- Closes the top of a robot arm's elbow drum, and hides three sunk screws there that technicians need to reach.
- Datum: drum axis, z = 0 on the floor of the recess that the lid lies in.
- Recess: 172 across, 2 deep, with an 86 opening in the middle.
- Three slots in the recess floor at 0°, 150° and 255°, from radius 48.6 to 51.8 and 12.6 long. Each ends in a free edge at z = −13.
- A motor under the opening reaches up to z = −3.
- No screws in sight. It must come off without damage, with no more than a flat blade, and go back on many times.
- Drips and wiping with household cleaners. It needn't seal.
- White, flush with the drum.
- 40 a year.

The lid carries no load, so its fastening decides the design. Printed PA12 bends without breaking and needs no mould, and paint gives it the white.

The disc is 170.8 across and 2 thick: flush, with a seam of 0.6 all round for print and paint. Three hooks, 12 wide, reach down through the slots. Each barb stands 0.6 past the slot's wall and catches under its free edge. To pass, a hook 2.4 thick at its root bends 0.6 over 13 mm: 1.5 × 2.4 × 0.6 / 13² = 1.3% strain, which PA12 takes again and again.

The barbs slope on both sides, so a pull releases them. A notch under the rim, 10 wide and 1 high, lets a blade in from the seam. The hooks' uneven angles allow only one position.

CAD program (OpenSCAD, mm):

```openscad
// Elbow lid. The recess floor, z = 0 in the brief, lies at z = 71 here.

$fn = 360;
eps = 0.01;

ELBOW_UP = 73;
ELBOW_LID_R = 86;
WELL_Z = [68.7, 71];
HOOK_R = 50;
HOOK_Z = 58;
HOOK_ANGLES = [0, 150, 255];

// Its barbs slope both ways, so that some 30 N pull it off.
module drum_lid(r, under, top) {
    edge = 0.8;
    rotate_extrude()
        polygon([
            [0, under],
            [r, under],
            for (a = [0 : 7.5 : 90]) [r - edge + edge * cos(a), top - edge + edge * sin(a)],
            [0, top]
        ]);

    tip = HOOK_Z - 2.8;
    back = HOOK_R + 1.6;
    for (angle = HOOK_ANGLES)
        rotate([0, 0, angle])
            rotate([90, 0, 0])
                linear_extrude(height = 12, center = true)
                    polygon([
                        [HOOK_R - 0.8, under + eps],
                        [HOOK_R - 0.8, under],
                        [HOOK_R + 0.2, tip],
                        [back - 0.2, tip],
                        [back + 0.8, HOOK_Z - 1],
                        [back + 0.8, HOOK_Z - 0.7],
                        [back, HOOK_Z + 0.1],
                        [back, under + eps]
                    ]);
}

difference() {
    drum_lid(ELBOW_LID_R - 0.6, WELL_Z[1], ELBOW_UP);

    // a blade in the seam gets under it here
    translate([ELBOW_LID_R - 5, -5, WELL_Z[1] - eps])
        cube([5, 10, 1 + eps]);
}
```
